- Arm on a hobby servo that steers a toy car, swinging ±38°.
- Datum: the upper end of the servo's spline, on its axis; z up.
- Spline: 5.9 mm, 24 teeth, 3.9 long. Below it, at z = -3.9, lies a fixed collar 10.5 across. The output has a central hole for a 2.2 mm screw with a 4.2 mm head.
- An adapter hangs under the arm, its top face at z = 2, from 9.6 mm outward. Three pegs on it, 3.85 mm across and 3 long, point up at 12, 18 and 24 mm from the axis and are pressed in for good.
- A drive bar stands upright beyond, its inner face 30 mm from the axis, reaching above and below the arm.
- Worst load: a blocked wheel at full lock. The servo gives 0.4 N m, and 15.4 N acts sideways on the bar's foot, 30 mm below the datum.
- 50,000 a year.

The push comes in far below the arm, so twist and bending govern together. At full lock 15.4 × cos 38° = 12 N acts across the arm, 34 mm under its middle, and twists it with about 410 N mm. At the same depth 15.4 × sin 38° = 9.5 N acts along the arm, and bends it through its thickness with about 320 N mm. ABS is too weak for my liking here, so I mould the horn in nylon with 30 % glass.

The arm is 10 wide and 3 thick, as deep as the pegs are long, and stops 0.2 mm short of the bar. It has four sockets on a 6 mm grid, but the one nearest the hub is only 0.8 deep, so the neck stays solid where the moment is greatest. I estimate some 90 MPa at the edge of the second socket, against 110 for damp material; this needs a test.

The hub is 9 mm across, which leaves about 1.6 round the spline, and ends 0.2 above the collar. The toothed bore is slightly tight at its inner end and widens toward the mouth for the core to leave. A 1.4 mm floor lies between spline and screw head, which sinks into a counterbore.

The part in CadQuery (millimetres):

```python
"""Horn. The origin lies on the axis, in the arm's underside, 2 mm above the spline's upper end; the arm points to +Y."""

import math
import cadquery as cq

PITCH, THICK, MARGIN = 6, 6, 4.2  # grid; the drive bar's thickness; from the front axle to the lower edge of its knuckle
SOCKET, RING = 3.8, 5.6
RIM_WALL = 1
STRIP_T = 3
STRIP_R = 1.2
STRIP_RECESS = 0.5
PLAY = 0.2  # gap from the arm to the bar, and from the hub to the collar
DRAFT = 1
CLEARANCE = 2.4
COUNTERBORE = 4.5
HEAD_BOSS = 6.6
TYRE_D = 64
AXLE_Z = TYRE_D / 2
FLOOR_TOP = AXLE_Z - MARGIN - STRIP_T
HORN_RADIUS = 33
SERVO_H = 35.2
COLLAR_H = 0.9
OUTPUT_D = 5.9
SPLINE_TEETH = 24
SPLINE_ROOT = 5.3
SPLINE_H = 3.9
HORN_Z, HORN_W, HORN_T, HORN_HUB, HORN_NOSE, HORN_FLOOR = 66.8, 10, 3, 9, 4.6, 1.4
HORN_DIMPLE = 0.8  # the depth of the first socket, which is blind


def slope(degrees):
    return math.tan(math.radians(degrees))


def star(points, outer, inner):
    corners = []
    for k in range(2 * points):
        r, angle = inner if k % 2 else outer, math.pi * k / points
        corners.append((r * math.cos(angle), r * math.sin(angle)))
    return corners


def flared(points, outer, inner, start, end):
    """A star-shaped core from height start, which widens toward height end."""
    growth = 1 + abs(end - start) * slope(DRAFT) / inner
    return (
        cq.Workplane("XY", origin=(0, 0, end))
        .polyline(star(points, growth * outer, growth * inner))
        .close()
        .workplane(offset=start - end)
        .polyline(star(points, outer, inner))
        .close()
        .loft(ruled=True)
    )


def tapered(d, start, end, draft=DRAFT / 2):
    """A round boss or core pin of diameter d at the lower height end, growing toward height start."""
    height = start - end
    cone = cq.Solid.makeCone(d / 2, d / 2 + height * slope(draft), height, pnt=cq.Vector(0, 0, end))
    return cq.Workplane(obj=cone)


SPLINE_TOP = SERVO_H + COLLAR_H + SPLINE_H
BAR_FACE = HORN_RADIUS - THICK / 2
HORN_HOLES = [k * PITCH for k in range(1, 5)]
HORN_SEAT = FLOOR_TOP + SPLINE_TOP - HORN_Z  # where the spline's end bears, from the arm's underside

length = BAR_FACE - PLAY + HORN_NOSE
middle = length / 2 - HORN_NOSE

recess = cq.Workplane("XY", origin=(0, middle, HORN_T)).box(
    HORN_W - 2 * RIM_WALL, length - 2 * RIM_WALL, 2 * STRIP_RECESS
)

part = (
    cq.Workplane("XY")
    .pushPoints([(0, middle)])
    .box(HORN_W, length, HORN_T, centered=(True, True, False))
    .edges("|Z")
    .fillet(STRIP_R / 2)
    .cut(recess)
    .union(cq.Workplane("XY").pushPoints([(0, y) for y in HORN_HOLES]).circle(RING / 2).extrude(HORN_T))
    .union(cq.Workplane("XY").circle(HEAD_BOSS / 2).extrude(HORN_T))
    .union(tapered(HORN_HUB, 0, HORN_SEAT - SPLINE_H + PLAY))
)

part = (
    part.copyWorkplane(cq.Workplane("XY", origin=(0, 0, HORN_T)))
    .pushPoints([(0, HORN_HOLES[0])])
    .hole(SOCKET, HORN_DIMPLE)
    .pushPoints([(0, y) for y in HORN_HOLES[1:]])
    .hole(SOCKET)
    .pushPoints([(0, 0)])
    .hole(CLEARANCE)
    .cut(tapered(COUNTERBORE, HORN_T, HORN_SEAT + HORN_FLOOR))
    .cut(flared(SPLINE_TEETH, OUTPUT_D / 2 - 0.03, SPLINE_ROOT / 2 - 0.03, HORN_SEAT, HORN_SEAT - SPLINE_H))
)

result = part
```
